- Steadies the 12 V output of a server power supply, next to the board's output end. Faster capacitors nearby take the high-frequency ripple.
- At least 1,500 µF at the low end of its tolerance. The rail may reach 12.6 V.
- Two board holes of 0.9, 5.0 apart along the module. The board is 1.6 thick, with an insulating film 2.6 below it.
- Measured from the midpoint between the holes, copper bars run past with their faces 8 to the right and 15 to the left.
- An insulated lid lies 31.9 above the board.
- Cooling air passes along the module, warmed by up to 20 K from 35 °C.
- It is soldered in by hand; 100,000 a year.

This much capacitance at low voltage calls for an aluminium electrolytic, bought as a stock part. I take 2,200 µF at 16 V. At −20 % it still holds 1,760 µF, and 16 V is a quarter above the highest rail voltage.

The can stands upright, 10 in diameter and 25 high. Upright it takes the least board, and it stays 3 from the nearer copper bar and about 7 below the lid. A shorter, fatter can of 12.5 would leave only 1.75 to the bar.

Its two leads are 0.6 thick and 5.0 apart, so they drop into the 0.9 holes without forming. Cut to 2.8, they show 1.2 under the board for the solder and stay 1.4 above the film. The can's rims are rounded by 0.6.

The part in CadQuery (millimetres):

```python
"""Output capacitor."""

import cadquery as cq

lead_length = 2.8
leaded = [(2.5, 0, 0.6), (-2.5, 0, 0.6)]  # each lead's x, y and diameter
top = 1

d = 10
high = 25

can = cq.Workplane("XY").circle(d / 2).extrude(high).edges("%CIRCLE").fillet(0.6)
for x, y, lead_d in leaded:
    lead = cq.Workplane("XY", origin=(x, y, -lead_length)).circle(lead_d / 2).extrude(lead_length + top)
    can = can.union(lead)

result = can
```
